Three gear wheels sit one behind another on concentric shafts in a robot's elbow. This is the outermost shaft's wheel, and it also has to carry the next wheel's bearing.

Measure from its rear face. A 28-tooth pinion of module 2, 20° pressure angle, meshes from −1 to 19 mm at 96 mm centre distance. The hollow shaft starts at 15 mm, and its seat, ground to 48.04 mm, ends at 44 mm. It has an 8 × 7 mm key from 19 to 39 mm, standing 4 mm proud. The wheel runs in the housing on a 65 × 100 × 18 mm ball bearing from 26 to 44 mm. The next wheel's bearing, 45 × 68 × 12 mm, lies inside this one from 0 to 12 mm. It goes in last, with the other shaft, so no press force may pass through its balls.

Torque reaches 58 N m at up to 1650 rpm, in grease. Yearly need: 300.

Putting the inner bearing inside the toothed rim saves its whole width in length. With 68 teeth the root circle is 131 mm, so a 68 mm pocket still leaves a rim over 31 mm thick.

The pocket is 68.02 mm. The bearing's outer ring slides in and is held by retaining compound, which keeps press force off the balls. A 2 mm step with a 60 mm bore stops the ring and leaves its inner ring free.

Behind the 18 mm wide teeth, a 74 mm shoulder sets the housing bearing at 26 mm. The hub has a 65.01 mm seat for its inner ring. The 48 mm bore is pressed onto the shaft, and a broached keyway carries the torque, with 4.2 mm of hub left over it.

The 0.04 mm press fit lies under that bearing seat and swells it by about 0.018 mm. Ground to 65.01 mm as a loose part, the seat would end near 65.03 mm, almost three times the intended interference, and could take up all the bearing's clearance. So I leave the seat at 65.2 mm on the loose wheel and grind it to 65.01 mm only after the wheel is on its shaft; from then on the two stay a pair. The model below shows the seat at its finished size.

I make it in 16MnCr5, turned, broached, hobbed, case-hardened and ground, since the flanks and the bearing seats both need a hard, true surface.

The part in FreeCAD (millimetres):

```python
"""The outermost shaft's wheel, J4; J5 and J6 are the next ones inward. Its rear face lies at z = 184, and z points toward the hub."""

import math
import FreeCAD as App
import Part
from FreeCAD import Vector

Z = Vector(0, 0, 1)
SNUG = 0.01  # of a rolling bearing's turning ring
BONDED = 0.02  # play of an outer ring that slides into its seat on anaerobic retaining compound


def polar(r, angle):
    return r * math.cos(math.radians(angle)), r * math.sin(math.radians(angle))


def evenly(count, start=0):
    return [start + 360 * k / count for k in range(count)]


def turned(profile):
    """Revolves (radius, z) corners about z."""
    points = [Vector(r, 0, z) for r, z in profile]
    face = Part.Face(Part.makePolygon(points + points[:1]))
    return face.revolve(Vector(0, 0, 0), Z, 360)


def steps(outer, inner, edge=0.5):
    """The profile of a turned piece from (diameter, from, to) lengths outside and inside, with both ends chamfered."""
    out = [(d / 2, z) for d, z0, z1 in outer for z in (z0, z1)]
    bore = [(d / 2, z) for d, z0, z1 in inner for z in (z0, z1)]
    broken = lambda p, way: [(p[0][0] - way * edge, p[0][1]), (p[0][0], p[0][1] + edge), *p[1:-1], (p[-1][0], p[-1][1] - edge), (p[-1][0] - way * edge, p[-1][1])]
    return broken(out, 1) + broken(bore, -1)[::-1]


KEY_W, KEY_H, KEY_SEAT = 8, 7, 3  # DIN 6885 A; seat: its depth in the shaft


def keyway_to(d):
    return d / 2 - KEY_SEAT + KEY_H + 0.3


def keyway(d, z0, z1):
    return Part.makeBox(keyway_to(d), KEY_W, z1 - z0, Vector(0, -KEY_W / 2, z0))


BACKLASH = 0.1


def half_tooth(module, teeth, r, backlash=BACKLASH):
    """Half the angle that an involute tooth spans at radius r, in radians."""
    pitch, involute = module * teeth / 2, lambda a: math.tan(a) - a
    base = pitch * math.cos(math.radians(20))
    return (math.pi * module / 2 - backlash) / (2 * pitch) + involute(math.radians(20)) - involute(math.acos(min(base / r, 1)))


def tip_d(module, teeth):
    return module * (teeth + 2)


def tooth_gaps(module, teeth, z0, z1):
    """The gaps to cut; a tooth stands on +x."""
    root, tip = module * (teeth / 2 - 1.25), tip_d(module, teeth) / 2 + 0.2
    start = max(root + 0.3 * module, module * teeth / 2 * math.cos(math.radians(20)))
    edge = lambda r, hand: Vector(*polar(r, hand * math.degrees(math.pi / teeth - half_tooth(module, teeth, r))), z0)
    foot = lambda hand: Vector(root, hand * (abs(edge(start, 1).y) - 0.2 * module), z0)
    flank = lambda hand: Part.Arc(edge(start, hand), edge((start + tip) / 2, hand), edge(tip, hand)).toShape()
    outline = Part.Wire([
        Part.makeLine(foot(-1), edge(start, -1)),
        flank(-1),
        Part.makeLine(edge(tip, -1), edge(tip, 1)),
        flank(1),
        Part.makeLine(edge(start, 1), foot(1)),
        Part.makeLine(foot(1), foot(-1)),
    ])
    gap = Part.Face(outline).extrude(Vector(0, 0, z1 - z0))
    return [gap.rotated(Vector(0, 0, 0), Z, a) for a in evenly(teeth, 180 / teeth)]


WHEEL_MODULE, WHEEL_TEETH = 2, 68
WHEEL_X, WHEEL_WIDE = 184, 18
OUTER_D = 48
WHEEL_D = tip_d(WHEEL_MODULE, WHEEL_TEETH)

# The hub's bearing seat is drawn finished: it is left at 65.2 on the loose wheel, and ground to size once the wheel is pressed onto its shaft
outer = [(WHEEL_D, 184, 202), (74, 202, 210), (65 + SNUG, 210, 228)]
inner = [(68 + BONDED, 184, 196), (60, 196, 198), (OUTER_D, 198, 228)]

piece = turned(steps(outer, inner))
# The seam of the turned faces goes into a tooth gap and the keyway
piece = piece.rotated(Vector(0, 0, 0), Z, 180 / WHEEL_TEETH)
piece = piece.cut(tooth_gaps(WHEEL_MODULE, WHEEL_TEETH, WHEEL_X, WHEEL_X + WHEEL_WIDE))
piece = piece.cut(keyway(OUTER_D, 184, 228))

result = piece
Part.show(result)
```
